- Tray for the brushes with which an operator handles frozen sections inside a cryostat.
- Three brushes lie side by side and level, from left to right. Handles are up to 12 mm thick and 180 mm long. They must not roll off, and gloved fingers must get hold of them.
- The tray stands on the chamber's floor, which falls 30° away from the operator.
- The floor has two M4 threads, 150 mm apart on a level line. Their midpoint is the datum.
- Room from the datum: 113 mm to the left wall, 140 mm to a clamp lever on the right, 85 mm up the slope and 135 mm down it.
- Load: the brushes only.
- Temperature down to -30 °C; wiped with 70% ethanol.
- 400 a year.

On a 30° slope the brushes have to be held one by one. Two ribs, 76 mm apart, cross the tray, each with three half-round notches of 6 mm radius, 19 mm apart. A 12 mm handle sinks in to half its thickness. Between the ribs and beside them the tray is open down to its 4 mm floor, which leaves 8 mm under a handle.

The tray is 218 x 72 mm, which leaves 4 mm to the left wall. Its inside is 186 mm long for the 180 mm brushes. The wall on the operator's side is 22 mm high. The far wall, on the downhill side, rises to 38 mm and stops anything that slides. Both far corners end in horns 10 mm higher.

I cast it in polyurethane. Every hollow opens upward, so the mould needs no slides. Two 4.5 mm holes in the floor meet the threads. Its ethanol resistance and the grip in gloves are to be tested.

The model, in build123d:

```python
"""Brush shelf. A tray with two notched ribs for brushes, and a horn at each far corner."""

from build123d import *

Z = Vector(0, 0, 1)
BRUSH, BRUSH_HIGH, BRUSH_RIBS = (218, 72), (22, 38), 76
BRUSH_SCREWS = [(-75, 0), (75, 0)]


def seats(way, at, points):
    """Places on the plane at that distance along an axis, each facing that way."""
    axis = [abs(c) for c in way].index(1)
    return [Plane((*p[:axis], at, *p[axis:]), z_dir=way).location for p in points]


def holes(d, depth, places):
    with Locations(*places):
        Hole(d / 2, depth)


def prism(plane, points, amount, both=False, mode=Mode.ADD):
    extrude(plane * Face(Wire.make_polygon(points)), amount, dir=plane.z_dir, both=both, mode=mode)


def flat(size, t, corner, *drilled):
    """A rectangle of sheet on z = 0, with (diameter, points) for its holes."""
    with BuildPart() as plate:
        with BuildSketch():
            RectangleRounded(*size, corner)
        extrude(amount=t)
        for d, points in drilled:
            holes(d, t, seats(Z, t, points))
    return plate.part


(length, width), (near, far) = BRUSH, BRUSH_HIGH
y = width / 2
with BuildPart() as shelf:
    prism(Plane.YZ, [(-y, 0), (y, 0), (y, far + 10), (y - 8, far + 10), (-y, near)], length / 2, both=True)
    prism(Plane.YZ, [(-y, near), (y, far), (y, 2 * far), (-y, 2 * far)], length / 2 - 15, both=True, mode=Mode.SUBTRACT)
    add(flat(BRUSH, 2 * far, 6), mode=Mode.INTERSECT)
    with BuildSketch(Plane.XY.offset(4)):
        RectangleRounded(length - 32, width - 10, 4)
        with GridLocations(BRUSH_RIBS, 0, 2, 1):
            Rectangle(12, width, mode=Mode.SUBTRACT)
    extrude(amount=2 * far, mode=Mode.SUBTRACT)
    with BuildSketch(Plane.YZ), Locations((0, near - 4)):
        Rectangle(width - 10, far, align=(Align.CENTER, Align.MIN))
        with GridLocations(19, 0, 3, 1):
            Circle(6)
    extrude(amount=BRUSH_RIBS, both=True, mode=Mode.SUBTRACT)
    holes(4.5, 4, seats(-Z, 0, BRUSH_SCREWS))

result = shelf.part
```
